- The face to which tools are bolted on a small painting robot.
- Tool side: ISO 9409-1-40-4-M6, so a 50 mm rim, a 25 mm centring recess, four M6 threads on a 40 mm circle and a 6 mm pin hole on that circle.
- Drive side: a gearbox output 26 mm across, its face 11 mm behind the tool face, with four M3 threads on an 18 mm circle.
- The fixed nose ends 14 mm behind the tool face and must not be touched.
- For zeroing, a 4 mm pin passes through into the nose, 21 mm off the axis, opposite the tool's pin.
- Load: 5 kg tool; at peak 23 N m bending and 8.3 N m twist.
- Solvent mist, frequent tool changes; 60 a year.

Frequent tool changes wear threads, so the flange is steel C45, turned and nickel plated against solvent. Aluminium would save about 105 g at the cost of its M6 threads.

It is 13 mm thick, which leaves 1 mm of air to the fixed nose and lets the M6 threads run right through. A tool's screws may therefore reach at most 13 mm past the tool face; at 14 mm they strike the nose. A 2 mm socket at the back centres it on the gearbox output.

The M3 screws have to hide below the tool. They sit in the floor of the 4 mm recess, with their heads sunk another 3 mm. The peak bending pulls each with about 4 × 23 / (4 × 0.018) = 1.3 kN, which an M3 bears. The zero pin's hole is reamed through the rim.

The model, in build123d:

```python
"""Tool flange: z runs along its axis toward the tool, and the tool face lies on z = 90."""

import math
from collections import namedtuple
from types import SimpleNamespace as Sizes
from build123d import *

axes = Sizes(foot=670, ahead=160, shoulder=520, upper_arm=525, rise=80, forearm=610, flange=90)
limits = Sizes(waist=(-170, 170), shoulder=(-135, 90), elbow=(-80, 168), roll=(-185, 185), pitch=(-120, 120), flange=(-360, 360))
PITCH = {3: 0.5, 4: 0.7, 5: 0.8, 6: 1, 8: 1.25, 10: 1.5, 12: 1.75, 16: 1.5, 20: 1.5}  # M16 and M20 are fine threads
CLEAR = {3: 3.4, 4: 4.5, 5: 5.5, 6: 6.6, 8: 9, 10: 11, 12: 13}
SEAT = {3: 6, 4: 8, 5: 10, 6: 11, 8: 15, 10: 18, 12: 25}
lead = 0.5  # lead-in chamfer
zero = Sizes(w=5, depth=3, pin=4, pin_in=5, waist=105, roll=90, pitch_r=35.5, flange_r=21)
pitch_unit = Sizes(flange=62, flange_t=13, body=50, body_l=9, boss=24, boss_l=15, out=43, face=11.5, shaft=8, shaft_l=26, end=8, end_l=10, bore=0, pcd=56, m=3, screws=6, out_pcd=28, out_m=3, out_screws=6)
flange_unit = Sizes(flange=50, flange_t=6, body=34, body_l=16, boss=32, boss_l=32, out=26, face=23, shaft=8, shaft_l=48, end=6, end_l=12.5, bore=0, pcd=42, m=3, screws=4, out_pcd=18, out_m=3, out_screws=4)
fork = Sizes(r=40, rear=134, rear_h=33, corner=2, half=63.5, slot=27, web=28, chamber=52, room=(41, 48), room_r=10.5, travel=2, seat=48, unit=36,
             motors=(66, 106.5), way=20, way_z=14.5, bearing=37, lip=1, seat_lead=0.3, cover_t=3, cover_edge=1.5, cover_screws=((46, 31), (129, 28.3)), gasket_t=0.5, pulley=53)
pitch_body = Sizes(half=26, block=30, nose=50, nose_d=50, room=36, floor=18.5)
nose_cap = Sizes(start=pitch_body.nose + flange_unit.flange_t, length=20)
tool_flange = Sizes(d=50, t=13, pcd=40, recess=25, recess_l=4, pin=6)  # ISO 9409-1-40-4-M6


def polar(r, degrees):
    return Vector(r * math.cos(math.radians(degrees)), r * math.sin(math.radians(degrees)))


def closed(spans):
    """The face inside spans, which are points, chamfers (two points) or arcs (three), joined by lines."""
    edges = []
    for span, after in zip(spans, spans[1:] + spans[:1]):
        if len(span) == 3:
            edges.append(Edge.make_three_point_arc(*span))
        elif len(span) == 2:
            edges.append(Edge.make_line(*span))
        if (after[0] - span[-1]).length > 1e-6:
            edges.append(Edge.make_line(span[-1], after[0]))
    face = Face(Wire(edges))
    return face if face.normal_at().Z > 0 else -face


def outline(corners):
    """A face through corners (x, y) or (x, y, size): a positive size rounds the corner, a negative one chamfers it."""
    spans = []
    for before, corner, after in zip(corners[-1:] + corners[:-1], corners, corners[1:] + corners[:1]):
        p, size = Vector(corner[:2]), corner[2] if len(corner) > 2 else 0
        u, v = (Vector(before[:2]) - p).normalized(), (Vector(after[:2]) - p).normalized()
        half = math.radians(u.get_angle(v)) / 2
        if size > 0:
            reach = size / math.tan(half)
            spans.append([p + u * reach, p + (u + v).normalized() * (size / math.sin(half) - size), p + v * reach])
        else:
            spans.append([p - u * size, p - v * size] if size else [p])
    return closed(spans)


UP = Rot(0, 0, 0)
HANGING = (Align.CENTER, Align.CENTER, Align.MAX)


def facing(way, points):
    return [Pos(*p) * way for p in points]


def ring(pcd, count, z, way=UP, start=0, frame=Location()):
    return [frame * Pos(*tuple(polar(pcd / 2, start + 360 * k / count))[:2], z) * way for k in range(count)]


Holes = namedtuple("Holes", "kind places d depth through seat seat_depth", defaults=(False, 0, 0))


def tapped(places, m, depth, through=False):
    return Holes("tap", places, m, depth, through)


def cleared(places, m, depth, seat_depth=0):
    return Holes("drill", places, CLEAR[m], depth, True, SEAT[m] * bool(seat_depth), seat_depth)


def reamed(places, d, depth, through=False):
    return Holes("ream", places, d, depth, through)


def pilot(h):
    """Diameter and depth of the drilled hole that a tap or reamer follows."""
    return (h.d - PITCH[h.d], h.depth + 2.5 * PITCH[h.d]) if h.kind == "tap" else (h.d - 0.2, h.depth + 0.5)


def cut_holes(holes):
    """Cuts a table of holes into the piece that is being built."""
    for h in holes.values():
        with Locations(*h.places):
            Cylinder(h.d / 2, h.depth, align=HANGING, mode=Mode.SUBTRACT)
            if h.kind in ("tap", "ream") and not h.through:
                Cylinder(pilot(h)[0] / 2, pilot(h)[1], align=HANGING, mode=Mode.SUBTRACT)
            if h.kind == "sink":
                with Locations((0, 0, 0.2)):
                    Cone(h.d / 2, h.seat / 2 + 0.2, (h.seat - h.d) / 2 + 0.2, align=HANGING, mode=Mode.SUBTRACT)
            elif h.seat:
                Cylinder(h.seat / 2, h.seat_depth, align=HANGING, mode=Mode.SUBTRACT)


def turn(profile, mode=Mode.ADD, frame=Location()):
    """Revolves corners (r, z) about z, in the piece that is being built."""
    revolve(frame * Rot(0, 0, 37) * (Plane.XZ * outline(profile)), Axis.Z.located(frame), mode=mode)


def turned(profile, holes=None, notches=()):
    with BuildPart() as part:
        turn(profile)
        for notch_floor in notches:
            extrude(notch_floor, zero.depth, mode=Mode.SUBTRACT)
        cut_holes(holes or {})
    return part.part


def wave_out_ring(s, z, way=UP, frame=Location()):
    return ring(s.out_pcd, s.out_screws, z, way, 180 / s.out_screws, frame)


fork.vee = limits.pitch[1] - 90
pitch_body.face = fork.unit - pitch_unit.face
nose_cap.end = nose_cap.start + nose_cap.length
tool_flange.start = axes.flange - tool_flange.t
tool_flange.face = nose_cap.start + flange_unit.face
TOOL_FLANGE_HOLES = {"reducer screws": cleared(wave_out_ring(flange_unit, axes.flange - tool_flange.recess_l), flange_unit.out_m, axes.flange - tool_flange.recess_l - tool_flange.face, 3),
                     "tool screws": tapped(ring(tool_flange.pcd, 4, axes.flange, start=45), 6, tool_flange.t, True),
                     "pin": reamed(ring(tool_flange.pcd, 1, axes.flange), tool_flange.pin, 7),
                     "zero pin": reamed(facing(UP, [(-zero.flange_r, 0, axes.flange)]), zero.pin, tool_flange.t, True)}

# ISO 9409-1-40-4-M6
t, top = tool_flange, axes.flange

result = turned([(0, t.face), (flange_unit.out / 2, t.face), (flange_unit.out / 2, t.start, -lead), (t.d / 2, t.start, -lead), (t.d / 2, top, -lead), (t.recess / 2, top, -lead),
               (t.recess / 2, top - t.recess_l), (0, top - t.recess_l)], TOOL_FLANGE_HOLES)
```
